- Fixes small equipment to the bare 25 mm tubes of a drone and its gimbal, wherever it is needed, without drilling them. The tubes have 1 mm walls.
- Equipment sits on a plane 21 mm from the tube's axis and is held by M3 screws, 10 mm either side of the centreline.
- Uses: a leg spring's post, pulling with about 10 N on one screw; a 22 g video transmitter; a 0.4 kg electronics tray on two collars, 32 mm apart along the tube.
- It must be possible to shift it during set-up with one hex key.
- Propeller vibration; outdoor use.
- Five on each aircraft, so 50 a year.

A strap would creep under vibration and give no firm face, so this is a one-piece split clamp, milled from 6061. The bore is 25.05 mm, and a 1 mm slit closes on one M3 pinch screw. With so little to close, the collar grips all round and doesn't dent the thin tube.

On one side the ring grows into a flat pad, 21 mm from the axis and 28 mm long, with two M3 threads 20 mm apart. The threads are 8 mm deep. Their drilled ends leave about 2 mm of metal before the bore, so a screw can't reach the tube.

The slit is a quarter turn from the pad, so tightening doesn't bend the mounting face. The pinch screw goes in from the side away from the pad. The counterbore and the 3.4 mm clearance hole are in that half of the ear, with the head's seat 4.5 mm from the middle of the slit, and the thread runs right through the pad's half. On the pad's side the electronics tray's plate reaches 30 mm past the centreline and would cover the pinch screws of both its collars, 17.5 mm out. The key comes from behind the tray instead, so they can be shifted with the tray on. A width of 12 mm holds the 6 mm counterbore with 3 mm either side. Outline and bore come from one set-up, which keeps the pad parallel to the tube.

The part in OpenSCAD (millimetres):

```openscad
/* Tube collar. */

$fn = 96;

PITCH = 0.5;
CLEAR = 3.4;
THREAD = 3;
COUNTERBORE = 6;
LEAD_IN = 0.4;
TUBE_SEAT = 25.05;
SLEEVE_R = 15;
EAR_TIP = 22;
EAR_HALF = 5;
PINCH_AT = 17.5;
PINCH_SEAT = 4.5;
SLIT = 1;
COLLAR_W = 12;
COLLAR_PAD = 21;
COLLAR_SCREWS = [-10, 10];
eps = 0.01;

function polar(r, angle) = [r * cos(angle), r * sin(angle)];

// Where a line from the point touches the circle of radius r about the origin.
function tangent(r, point, side) =
    polar(r, atan2(point[1], point[0]) + side * acos(r / norm(point)));

// A hole along x, toward +x (along = 1) or -x (along = -1).
module drill(at, along, d, depth) {
    translate(at)
        rotate([0, along * 90, 0])
            cylinder(d = d, h = depth);
}

// A fitted bore up from the origin, with a lead-in at both mouths.
module seat(d, depth) {
    r = d / 2;
    mouth = r + LEAD_IN + eps;
    rotate_extrude()
        polygon([
            [0, -eps], [mouth, -eps], [r, LEAD_IN],
            [r, depth - LEAD_IN], [mouth, depth + eps], [0, depth + eps]
        ]);
}

// A blind thread, drilled three pitches deeper.
module tap(at, along, d, depth) {
    mouth = at - [along * eps, 0, 0];
    drill(mouth, along, d, depth + eps);
    drill(mouth, along, d - PITCH, depth + 3 * PITCH + eps);
}

// A clamp's section: a ring that runs out into an ear toward +x.
module sleeve_section() {
    touch = tangent(SLEEVE_R, [EAR_TIP, EAR_HALF], 1);
    circle(SLEEVE_R);
    polygon([[touch[0], -touch[1]], [EAR_TIP, -EAR_HALF], [EAR_TIP, EAR_HALF], touch]);
}

// The hole of a pinch screw, from its place in the slit: counterbore, clearance, and thread beyond the slit.
module pinch(at, out) {
    drill(at + [out * PINCH_SEAT, 0, 0], out, COUNTERBORE, SLEEVE_R);
    drill(at, out, CLEAR, PINCH_SEAT + eps);
    drill(at - [-out * eps, 0, 0], -out, THREAD, COLLAR_PAD);  // right through the pad's half
}

difference() {
    linear_extrude(COLLAR_W, center = true) {
        rotate(90) sleeve_section();
        polygon([
            [0, -SLEEVE_R], [COLLAR_PAD, -SLEEVE_R], [COLLAR_PAD, SLEEVE_R - 2],
            [EAR_HALF, EAR_TIP], [0, EAR_TIP]
        ]);
    }
    translate([0, 0, -COLLAR_W / 2]) seat(TUBE_SEAT, COLLAR_W);
    translate([-SLIT / 2, 1, -COLLAR_W / 2 - eps])
        cube([SLIT, EAR_TIP, COLLAR_W + 2 * eps]);
    pinch([0, PINCH_AT, 0], -1);  // the key comes from behind the pad, clear of what is mounted there
    for (y = COLLAR_SCREWS)
        tap([COLLAR_PAD, y, 0], -1, THREAD, 8);
}
```
